This part joins a robot's turning head to the spindle that drives it. A fixed 25 mm tube runs up through the middle.

Heights are from the spindle's top face.

- Spindle flange: 66 mm diameter, four M4 threads on a 56 mm circle. The head must run true to it.
- Head frame: flat underside at 44 mm, six M5 screws on an 85 mm circle.
- Plastic bush for the tube: 28 mm outside, 10 mm long below a 35 mm flange.
- A neck sleeve of 110 mm bore slips over the part and is held by four radial M4 screws at 7 mm, midway between the spindle's screws.
- Loads: a 6 kg head, 4 N m of drive torque, and a 150 N push 170 mm above the spindle.
- Sheltered, but damp.
- 100 a year.

Every interface is round and shares one axis, so the hub is turned from 120 mm bar in 6061-T6 and then drilled in a jig.

A 2 mm rim with a 66.06 mm bore drops over the spindle's flange and centres the hub. The bush seat is bored to 27.97 mm for a light press. The outside is 109.9 mm, which leaves the sleeve a sliding fit.

The inside is a pot: a 12 mm floor under a 72 mm recess. The floor takes the bush and lets a key reach the four M4 screws from above. The wall left round the recess is 19 mm thick, enough for M5 threads 12 mm deep on the 85 mm circle.

The push gives 150 × 0.17 = 25.5 N m, or about 455 N on a spindle screw. Bare 6061-T6 stands sheltered damp.

The model, in build123d:

```python
"""Pan hub."""

import math
from build123d import *

WALL = 3
NECK_D = 116
NECK_SCREW_Z = 1238
PIVOT_BUSH = (12, 14, 15, 20, 1)
CLEAR = {3: 3.4, 4: 4.5, 5: 5.5, 6: 6.6, 8: 9, 10: 10.5}
PITCH = {3: 0.5, 4: 0.7, 5: 0.8, 6: 1, 8: 1.25, 10: 1.5, 12: 1.5, 16: 1.5, 20: 1.5}
SPINDLE_TOP = 1231
SPINDLE_BORE = 30
SPINDLE_PCD = 56
PAN_HUB_TOP, PAN_HUB_FLOOR, PAN_HUB_PCD = 1275, 12, 85  # six M5
TUBE_BUSH = (25, 28, 11.5, 35, 1.5)
BUSH_FIT = 0.03
PIVOT_SEAT, TUBE_SEAT, SLEEVE_SEAT = ((d - BUSH_FIT) / 2 for d in (PIVOT_BUSH[1], TUBE_BUSH[1], SPINDLE_BORE))
PAN_HUB_L, PAN_HUB_R = PAN_HUB_TOP - SPINDLE_TOP, NECK_D / 2 - WALL - 0.05
PAN_HUB = ((TUBE_SEAT, 0, 0.5), (33.03, 0), (33.03, -2, 0.5), (PAN_HUB_R, -2, 0.5), (PAN_HUB_R, PAN_HUB_L, 1), (36, PAN_HUB_L, 0.5), (36, PAN_HUB_FLOOR), (TUBE_SEAT, PAN_HUB_FLOOR, 0.5))
UNDER = (Align.CENTER, Align.CENTER, Align.MAX)


def circle_of(pcd, count, z=0, start=45):
    return [Rot(0, 0, start + 360 / count * k) * Pos(pcd / 2, 0, z) for k in range(count)]


def radial(r, z, angles):
    """Places on a round face, looking outward."""
    return [Rot(0, 0, a) * Pos(r, 0, z) * Rot(0, 90, 0) for a in angles]


def holes(places, d, depth):
    with Locations(*places):
        Cylinder(d / 2, depth, align=UNDER, mode=Mode.SUBTRACT)


def blind(places, d, depth):
    """Drilled holes that end in the drill's point."""
    drill = turned(((0, -depth - 0.3 * d), (d / 2, -depth), (d / 2, 0), (0, 0)))
    with Locations(*places):
        add(drill, mode=Mode.SUBTRACT)


def tapped(places, d, depth):
    holes(places, d, depth)
    blind(places, d - PITCH[d], depth + 3)


def broken(section):
    """The corners of a half section, with its chamfers drawn."""
    out = []
    for k, (r, z, *c) in enumerate(section):
        for other in (section[k - 1], section[(k + 1) % len(section)]) if c else ():
            share = c[0] / math.dist((r, z), other[:2])
            out.append((r + (other[0] - r) * share, z + (other[1] - z) * share))
        out += [] if c else [(r, z)]
    return out


def turned(section):
    with BuildPart() as part:
        with BuildSketch(Plane.XZ):
            Polygon(*broken(section), align=None)
        revolve(axis=Axis.Z)
    return part.part


NECK_ANGLES = (45, 135, 225, 315)

with BuildPart() as hub:
    add(turned(PAN_HUB))
    holes(circle_of(SPINDLE_PCD, 4, PAN_HUB_FLOOR, 0), CLEAR[4], PAN_HUB_FLOOR)
    tapped(circle_of(PAN_HUB_PCD, 6, PAN_HUB_L, 0), 5, 12)
    tapped(radial(PAN_HUB_R, NECK_SCREW_Z - SPINDLE_TOP, NECK_ANGLES), 4, 10)

result = hub.part
```
